Inside a robot's box, a 2.5 inch solid-state drive of 60 g sits on a tray above the computer's board. From the drive's centre, x right and y to the rear, the drive is 100 × 70 mm with M3 threads, 4 mm deep, in its underside at x -40.6 and 36, y ±30.85. Four posts with M3 threads in their tops stand at x -47 and 34, y ±39. A pin's head stands 52.8 mm to the left, a rubber grommet on the mast's rear 44 mm ahead, and a socket on the board below 48.5 mm behind. The robot jolts over door sills; one tray is needed a year.

The load is 60 g, so stiffness is no issue and the screws set the thickness. With a 2 mm sheet an M3 × 5 screw enters the drive by 3 mm, safe in a 4 mm thread. The tray is flat 5052-H32, laser-cut and deburred.

The outline is 104 × 86 mm. That puts at least 4 mm between the posts' centres and the edge, and still leaves 0.8 mm to the pin's head and 1 mm to the grommet.

All eight holes are 3.4 mm, which takes up small errors between posts and drive. The post screws lie outside the drive: a 5.6 mm head at y 39 ends 1.2 mm from the drive's side, so the tray can be unscrewed with the drive on it. The nearest post and drive holes keep 5 mm of metal between them. The middle has a 56 × 44 mm window.

The part in build123d (millimetres):

```python
"""Drive tray."""

from build123d import *

CLEAR = {2: 2.4, 3: 3.4, 4: 4.5, 5: 5.5, 8: 9}
SHEET_T = 2
TRAY_POSTS = [(x, y) for x in (-97, -16) for y in (17, 95)]
TRAY_AT, TRAY_W, TRAY_L = (-50, 56), 104, 86
SSD_SCREWS = [(x, y) for x in (-40.6, 36) for y in (-30.85, 30.85)]  # SFF-8201 bottom holes
CUT = Mode.SUBTRACT

with BuildPart() as tray:
    with BuildSketch():
        RectangleRounded(TRAY_W, TRAY_L, 4)
        RectangleRounded(56, 44, 6, mode=CUT)
        with Locations(*SSD_SCREWS, *[(x - TRAY_AT[0], y - TRAY_AT[1]) for x, y in TRAY_POSTS]):
            Circle(CLEAR[3] / 2, mode=CUT)
    extrude(amount=SHEET_T)

result = tray.part
```
